When the robot is in the pool, this cap keeps water out of its charging socket; the owner screws it off with wet fingers after every run. 20,000 a year, in sun and chlorinated water to 3 m.

Everything is measured upward from the top of the socket's flange, which is 28 mm across. On the flange lies an O-ring, 22 mm inside with a 1.5 mm cord. The socket's outer thread is M22 x 1.5, from 1.2 to 9 mm, where the socket ends. It should be possible to see water under the cap before unscrewing it. The seal must be squeezed by the right amount however hard the cap is turned. The cap may be up to 35 mm across and 30 mm high. A tether, a 1.8 mm cord, ties it to a hole in the deck, 22 mm from the cap's axis, and must let it turn.

To show water the cap must be clear, so it is polycarbonate, moulded in a polished tool. The M22 x 1.5 thread is tapped afterwards, which keeps the mould free of an unscrewing core.

The seal decides the lower end. A flat face stands 1.2 above the flange and presses the 1.5 cord by 0.3, or 20 %. Around it a rim reaches down to the flange itself. Once the rim lands, more turning no longer squeezes the ring.

The thread is 9 long from the sealing face, so it clears the socket's end by 1.2.

For wet fingers the cap is tall, 22.7 from rim to top. It has 28 round ribs on the lower barrel, 31 across them, and 12 on the narrower upper part. The upper part is hollow with walls of 2 to 3, because a solid knob would sink and turn cloudy as it cools.

A tether fixed to the cap's side would wind up, for the 7.8 of engaged thread takes 5.2 turns to come off. So the upper part has a groove all round, 2.2 wide and 22 across its floor, with its middle 17 above the flange. It is turned after moulding, like the thread, and leaves at least 1.1 of wall. The tether ends in a loop, 22.5 inside, which is closed in the groove and runs round in it.

The part in build123d (millimetres):

```python
"""Socket cap. Z = 0 is the face that squeezes the O-ring; its rim stops on the socket's flange."""

import math
from build123d import *

PAD_Z = 220.8  # seat of the charging socket
CAP_Z = 245
CAP_THREAD = (22, 1.5, 9)  # diameter, pitch, length
TETHER_GROOVE = (22, 2.2, 15.8)  # diameter of its floor, width, height of its middle


def slope(degrees):
    return math.tan(math.radians(degrees))


def rod(start, way, length, d, draft=0):
    """A cylinder from start along way; with draft it narrows as it goes."""
    plane = Plane(Vector(*start), z_dir=way)
    if not draft:
        return Solid.make_cylinder(d / 2, length, plane)
    return Solid.make_cone(d / 2, d / 2 - length * slope(draft), length, plane)


def turned(profile):
    """A closed line of (radius, z) revolved about Z."""
    return Solid.revolve(Face(Wire.make_polygon([(r, 0, z) for r, z in profile])), 360, Axis.Z)


UP = (0, 0, 1)

height = CAP_Z - PAD_Z - 2.7
with BuildPart() as cap:
    add(turned([(CAP_THREAD[0] / 2, 0), (13.1, 0), (13.1, -1.2), (14.6, -1.2), (14.3, 10), (12.6, 12), (11.8, height - 1.5), (10.3, height), (0, height), (0, height - 2), (9.6, height - 2), (10, 11.55), (10.25, 11.4), (10.25, CAP_THREAD[2]), (CAP_THREAD[0] / 2, CAP_THREAD[2])]))
    for radius, low, high, ribs in ((14.6, -1.2, 10, 28), (12.3, 10.5, height - 2, 12)):
        with PolarLocations(radius, ribs):
            add(rod((0, 0, low), UP, high - low, 2, 2.5))
    floor, width, middle = TETHER_GROOVE  # turned after moulding; the tether's loop runs round in it
    add(turned([(floor / 2, middle - width / 2), (14, middle - width / 2), (14, middle + width / 2), (floor / 2, middle + width / 2)]), mode=Mode.SUBTRACT)

result = cap.part
```
